Design the removable front cover of a tracked mower's battery bay; it pushes through tall grass in all weathers. Distances are ahead of the cutter's axis and above the ground. The side walls are 600 mm over their outer faces and will be cut to follow the cover. A 2 mm steel tab, a part of its own, is welded inside each end of the cover and takes two M5 screws through the side wall. At the top it meets two rails, 275 mm ahead and 498 mm up, and continues their outer arc of 678 mm radius, whose centre lies 20 mm ahead and 130 mm below ground. A hood with a round tongue of 362 mm radius lies over its upper edge; the tongue's tip is in the middle, 332 mm ahead. The batteries' front top edge is 392.5 mm ahead and 407 mm up. The mowing deck below rises to 228 mm. Two lamps sit 178 mm either side of the middle, 307 mm up, each with a 78 mm flange, a 50 mm boss and three M4 screws evenly spaced on a 33 mm radius, one of them straight above the boss. We build 500 a year.

One sheet of 2 mm DC01, rolled at the top and folded three times, makes the whole cover, but for the two tabs, without press tools.

The lower edge lies at 232 mm, 4 mm above the raised deck, and a 20 mm lip stiffens it. From there the front stands upright to 366 mm, so that the lamp flanges, which reach from 268 to 346 mm, lie on flat sheet. It then leans back about 28° and passes the battery edge with 14 mm to spare. A 12 mm flat before the rolled part leaves the press brake something to grip.

The upper edge is cut to a 352 mm radius, so the hood's tongue laps it by 10 mm and sheds rain over the joint. Each lamp has a 51 mm hole for its boss and three 4.5 mm screw holes.

The part in OpenSCAD (millimetres):

```openscad
// Nose.

$fn = 96;

SIDES = [-1, 1];  // right, left
SKIN = 1.5;
SHEET = 2;
CLEAR_4 = 4.5;  // clearance hole
BODY_X = 300;  // outer face of a side wall
NOSE_Y = -432;
SILL_Z = 232;
NOSE_CREASE_Z = 366;
NOSE_LIP = 20;
HEIGHT = 550;  // the top is one arc; angles on it count from the crown, + to the rear
ARCH_R = 680;
ARCH_Y = -20;
ARCH_Z = HEIGHT - ARCH_R;
HOOD_GAP = 0.5;
RAIL_R = ARCH_R - SKIN - HOOD_GAP;
BROW_ANGLE = -33.7;
SEAM_ANGLE = -22.1;
LAMP_X = 178;
LAMP_Z = 307;
LAMP_BOSS = 50;
LAMP_SCREW_R = 33;
HOOD_FRONT = -22.5;
TONGUE_X = 195;
TONGUE_L = 57;
TONGUE_LAP = 10;

ROLL_STEPS = 32;
BEND_STEPS = 16;
eps = 0.1;

function polar(r, degrees, about = [0, 0]) = about + r * [cos(degrees), sin(degrees)];

// y and z on the arc of the top.
function arch(degrees, r) = polar(r, 90 - degrees, [ARCH_Y, ARCH_Z]);

function heading(a, b) = atan2(b[1] - a[1], b[0] - a[0]);

// Arc of a left-hand bend at p, with inside radius SHEET; depth counts inward from the outer face.
function bend(before, p, after, depth) =
    let (
        a = heading(before, p),
        b = heading(p, after),
        r = 2 * SHEET,
        centre = p + (polar(1, a + 90) + polar(1, b + 90)) * r / (1 + cos(b - a))
    )
    [for (i = [0:BEND_STEPS]) polar(r - depth, a - 90 + (b - a) * i / BEND_STEPS, centre)];

BROW_END = arch(BROW_ANGLE + 1, RAIL_R);
BROW = polar(12, 180 - BROW_ANGLE - 1, BROW_END);  // the brow lies a short flat beyond the roll
CREASE = [NOSE_Y, NOSE_CREASE_Z];
SILL = [NOSE_Y, SILL_Z];
LIP = [NOSE_Y + NOSE_LIP, SILL_Z];

// One face of the sheet, from the seam down to the lip.
function sheet_face(depth) = concat(
    [for (i = [0:ROLL_STEPS])
        arch(SEAM_ANGLE + (BROW_ANGLE + 1 - SEAM_ANGLE) * i / ROLL_STEPS, RAIL_R - depth)],
    bend(BROW_END, BROW, CREASE, depth),
    bend(BROW, CREASE, SILL, depth),
    bend(CREASE, SILL, LIP, depth),
    [LIP + [0, depth]]
);

// Section of the bent sheet.
module section() {
    outer = sheet_face(0);
    inner = sheet_face(SHEET);
    polygon(concat(outer, [for (i = [len(inner) - 1:-1:0]) inner[i]]));
}

// The round front of the hood, in the plane that touches the top at the middle of the tongue.
module tongue(lap = 0) {
    r = (TONGUE_X * TONGUE_X + TONGUE_L * TONGUE_L) / (2 * TONGUE_L);
    translate([0, r - TONGUE_L / 2])
        circle(r - lap, $fn = 720);
}

module tongue_cut() {
    angle = HOOD_FRONT - TONGUE_L / 2 / ARCH_R * 180 / PI;
    at = arch(angle, ARCH_R);
    translate([0, at[0], at[1]])
        rotate([-angle, 0, 0])
            translate([0, 0, -15])
                linear_extrude(15)
                    tongue(TONGUE_LAP);
}

module lamp_holes() {
    translate([0, NOSE_Y + SHEET + eps, 0])
        rotate([90, 0, 0])
            linear_extrude(SHEET + 2 * eps)
                for (s = SIDES)
                    translate([s * LAMP_X, LAMP_Z]) {
                        circle(LAMP_BOSS / 2 + 0.5);
                        for (a = [90, 210, 330])
                            translate(polar(LAMP_SCREW_R, a))
                                circle(CLEAR_4 / 2);
                    }
}

module nose() {
    difference() {
        rotate([90, 0, 90])
            linear_extrude(2 * BODY_X, center = true)
                section();
        tongue_cut();
        lamp_holes();
    }
}

nose();
```
